A wheeled robot's two rocking side beams are tied by a balance bar behind its deck, and this part holds the bar's pivot pin on the frame. The frame offers the rear face of a 30 × 30 mm mild steel box tube with 2 mm walls, lying across the robot. From that tube's top edge at mid-length, the pin's axis lies 21 mm higher and points straight back; the bar's middle plane is 77 mm behind the tube's rear face. A 3 mm deck is later lowered onto the tube; its opening for this part is 74 mm wide and reaches from 2 mm ahead of the tube's rear face to 17 mm behind it. The pin has a flat 30 mm end and is drawn up by an M12 screw through its centre. The bar loads the pin with up to 1.5 kN, up or down. It stands outdoors, and five are needed a year.

The load hangs well behind the tube, so the part is mainly bent backward. A flat S235 plate welded to the tube's rear face does this without a bracket, and it is cut by laser and tapped. Bare, it would rust outdoors, so it is painted with the frame after welding, with the thread and the pin's seat masked. The model has the hole as it is before tapping, 10.2 mm wide; at the M12 screw's own 12 mm it would leave the tap nothing to cut.

It is 15 mm thick, which gives the M12 screw a thread of 1.25 diameters. The load then acts 69.5 mm from the plate's middle: 1,500 N × 69.5 mm = 104 N m. Across the full 70 mm width the section modulus is 70 × 15² / 6 = 2,625 mm³, so the stress is 40 MPa against a yield of 235.

The plate is 73 mm tall. Its lower edge is level with the tube's underside, so the whole 30 mm face backs it and it can be welded above and below. The upper weld fills the groove between the plate and the tube's rounded edge, so it still holds once it is ground flush with the tube's top, where the deck lies; the deck's opening clears the plate by 2 mm all round. The top corners are rounded to 20 mm, and the pin's flat end has plate all round it.

The model, in OpenSCAD:

```openscad
// Tail post. The origin is on the pin's axis, in the plate's rear face; x points up and z backward.

$fn = 96;

BAR_Z = 1008;
DECK_Z = 990;
DECK_T = 3;
FRAME_TOP = DECK_Z - DECK_T;
RAIL = 30;
POST_Z1 = FRAME_TOP - RAIL;
TAIL_POST = [70, 15];

width = TAIL_POST[0];
thickness = TAIL_POST[1];
eps = 0.01;

// A plate outline through [x, y, r]; r rounds that corner.
module outline(points) {
    hull()
        for (p = points)
            translate([p[0] - sign(p[0]) * p[2], p[1] - sign(p[1]) * p[2]])
                circle(p[2]);
}

module drill(d, depth) {
    translate([0, 0, -depth - eps])
        cylinder(d = d, h = depth + 2 * eps);
}

difference() {
    translate([0, 0, -thickness])
        linear_extrude(thickness)
            outline([
                [POST_Z1 - BAR_Z, -width / 2, 3],
                [22, -width / 2, 20],
                [22, width / 2, 20],
                [POST_Z1 - BAR_Z, width / 2, 3]
            ]);
    drill(10.2, thickness);  // tapped M12 right through
}
```
